- Cools and holds upright a motor driver chip on a small circuit board.
- Datum: middle of the board's top face; y toward the edge behind the chip, z up.
- Board: 43 mm square. Its 3.1 mm screw holes at (±18.4, 18.4) stay free.
- Chip: metal back at y 13.2, 20 mm wide, up to z 22; tab 1.6 mm thick, with a hole for an M3 x 5 screw at z 19.
- Two bought pins, 2 mm knurled with a 1.5 mm tail, tie the sink to the board at (±9.4, 15.6).
- Heat: 0.8 W while driving, 4.8 W for short stalls. Still room air.
- Touched by pupils.
- 3,000 a year.

The shape is the same all the way up, so an extruded 6063 profile, sawn to 25 mm, gives the fins without machining. That height covers the chip's whole back.

Six fins, 1 mm thick, end flush with the board's edge. The outer two also run forward beside the chip, 0.7 mm clear of it. Together they give about 30 cm². At 10 W/m²K, 0.8 W warms it by some 27 K. A stall at 4.8 W is six times that, so it can only be short. The sink weighs 8 g and takes some 7 J per kelvin, so the extra 4 W warm it by almost 0.6 K a second. From 50 °C after a drive it passes 60 °C in some 20 s, and then burns a finger that stays on it for a few seconds. The sink doesn't prevent that, so it carries a warning: a hot-surface mark, 12 mm high, lasered pale into the black on the outer face of each outer fin. The writer of the car's instructions is asked to tell pupils to switch off within 10 s when the wheels stick, which ends the stall at about 56 °C, and to leave the sink alone until it has cooled.

The web is 2.2 mm thick, but 3.5 mm behind the screw. The M3 x 5 screw passes the 1.6 mm tab and uses 3.4 mm of thread.

Two thick places in the profile are reamed to 2 mm, 6 mm deep, for the knurled pins. At 23.4 mm wide the sink stays clear of the board's screw holes. It is anodised black. The saw leaves the ends of the 1 mm fins sharp where pupils touch them, so the edges of both ends are broken by 0.3 mm before anodising.

The model, in FreeCAD:

```python
"""Heat sink. Six-fin profile, in the driver board's coordinates from its top face."""

import FreeCAD as App
import Part
from FreeCAD import Vector

DRIVER_W = 43
SINK_W, SINK_H, SINK_FACE, SINK_WEB, SINK_FRONT, FIN_T = 23.4, 25, 13.2, 2.2, 5.5, 1
FIN_XS = (2.6, 7.1)
FIN_R = 0.4
EDGE_BREAK = 0.3  # on the sawn ends, which pupils touch
SCREW_D = 3
SCREW_WEB = 3.5
SINK_PINS = ((-9.4, 15.6), (9.4, 15.6))
SINK_PORT_D = 2
SINK_PORT_L = 6
SINK_PORT_WALL = 0.8
CHIP_HOLE_Z = 19


def sink_section():
    back = DRIVER_W / 2
    outer = SINK_W / 2
    inner = outer - FIN_T
    web = SINK_FACE + SINK_WEB
    port = SINK_PINS[1][1] + SINK_PORT_D / 2 + SINK_PORT_WALL
    half = [
        (inner, SINK_FACE),
        (inner, SINK_FRONT),
        (outer, SINK_FRONT),
        (outer, back),
        (inner, back),
        (inner, port),
        (FIN_XS[1] + FIN_T / 2, port),
        (FIN_XS[1] + FIN_T / 2, back),
        (FIN_XS[1] - FIN_T / 2, back),
        (FIN_XS[1] - FIN_T / 2, web),
        (FIN_XS[0] + FIN_T / 2, web),
        (FIN_XS[0] + FIN_T / 2, back),
        (FIN_XS[0] - FIN_T / 2, back),
        (FIN_XS[0] - FIN_T / 2, SINK_FACE + SCREW_WEB),
    ]
    outline = half + [(-x, y) for x, y in reversed(half)]
    points = [Vector(x, y, 0) for x, y in outline]
    return Part.Face(Part.makePolygon(points + points[:1]))


sink = sink_section().extrude(Vector(0, 0, SINK_H))
corners = [e for e in sink.Edges if abs(e.CenterOfMass.z - SINK_H / 2) < 0.01]
sink = sink.makeFillet(FIN_R, corners)
ends = [e for e in sink.Edges if abs(e.CenterOfMass.z - SINK_H / 2) > SINK_H / 2 - 0.01]
sink = sink.makeChamfer(EDGE_BREAK, ends)

holes = [
    Part.makeCylinder(SCREW_D / 2, SCREW_WEB, Vector(0, SINK_FACE, CHIP_HOLE_Z), Vector(0, 1, 0))  # M3
]
for x, y in SINK_PINS:
    holes.append(Part.makeCylinder(SINK_PORT_D / 2, SINK_PORT_L, Vector(x, y, 0)))
sink = sink.cut(holes)

result = sink
Part.show(result)
```
